A spring plunger in a swinging latch presses a plastic pump shoe onto its tubes. This piece takes the plunger's rubbing and thrust. Positions are from the shoe's pivot, in mm; inboard is toward the tubes.

- Shoe top: flat, 67 above the pivot, from 10.5 inboard to 10 outboard, 26 deep. Its inboard and outboard edges are rounded to a radius of 1.5. Two M3 threads lie 3.6 either side of the pivot's line, 8.5 behind the front face.
- Plunger: ball nose 3.9 in diameter, 13 behind the shoe's front face. It swings down from above and must push the open shoe inboard as it comes. It rests pushing inboard, touching at 9.5 inboard and 74 up.
- Thrust: 45 N at rest, up to 55 N while closing.
- Shut, the latch block lands 68.5 up and 2.4 outboard, with up to 135 N.
- Acid drips. 80 a year.

A loaded ball would wear a groove into the plastic shoe, so the shoe needs a hard cap. I bend it from 1.5 mm stainless 304, which also puts its top at the 68.5 mm where the latch lands.

The plate has three bends. An upright presents its face 9.5 mm inboard to the plunger. Above 82 mm it leans inboard by 22 degrees, as a ramp that catches the descending ball and turns its movement into a push on the shoe. At the ramp's foot, 55 N acts 14 mm above the plate: 784 / 6.4 = 123 MPa over the 17 mm width.

At the other end a lip hooks over the shoe's outer side. The thrust is inboard, so the lip bears on the shoe and relieves the two screws. These are countersunk, because the latch block lands across them. The plate is polished, so that the ball slides.

The part in CadQuery (millimetres):

```python
"""Strike plate. It caps the shoe. The closing latch swings the shoe onto the tubes; the plunger then rides down the ramp and presses the upright."""

import math

import cadquery as cq

SIDES = (-1, 1)
SHOE_OUT = 10
SHOE_TOP = 67
STRIKE_T, STRIKE_W, STRIKE_FACE, STRIKE_LIP = 1.5, 17, 9.5, 59.5
STRIKE_KNEE, STRIKE_RAMP, STRIKE_ANGLE = 82, 8.5, 22
STRIKE_SCREW_X = 3.6
SLOTTED_SUNK_D = {3: 5.6, 4: 8.4}

half = STRIKE_T / 2
angle = math.radians(STRIKE_ANGLE)
miter = half * math.tan(angle / 2)
top = SHOE_TOP + STRIKE_T
back = -STRIKE_FACE - STRIKE_T

# The middle of the ramp's free end, and the step from there to its front face
end_x = -STRIKE_FACE - half - STRIKE_RAMP * math.sin(angle)
end_y = STRIKE_KNEE + STRIKE_RAMP * math.cos(angle)
step_x, step_y = half * math.cos(angle), half * math.sin(angle)

# The corners of each bend
inner = [(SHOE_OUT, SHOE_TOP), (-STRIKE_FACE, top), (back, STRIKE_KNEE - miter)]
outer = [(SHOE_OUT + STRIKE_T, top), (back, SHOE_TOP), (-STRIKE_FACE, STRIKE_KNEE + miter)]

outline = [
    (SHOE_OUT, STRIKE_LIP),
    (SHOE_OUT + STRIKE_T, STRIKE_LIP),
    outer[0],
    inner[1],
    outer[2],
    (end_x + step_x, end_y + step_y),
    (end_x - step_x, end_y - step_y),
    inner[2],
    outer[1],
    inner[0],
]

strike = cq.Workplane("XY").polyline(outline).close().extrude(STRIKE_W / 2, both=True)
for corners, radius in ((inner, STRIKE_T), (outer, 2 * STRIKE_T)):
    for x, y in corners:
        strike = strike.edges(cq.selectors.NearestToPointSelector((x, y, 0))).fillet(radius)

strike = (
    strike.copyWorkplane(cq.Workplane("ZX", origin=(0, top, 0)))
    .pushPoints([(0, side * STRIKE_SCREW_X) for side in SIDES])
    .cskHole(3.6, SLOTTED_SUNK_D[3], 90, depth=2 * STRIKE_T)
)

result = strike
```
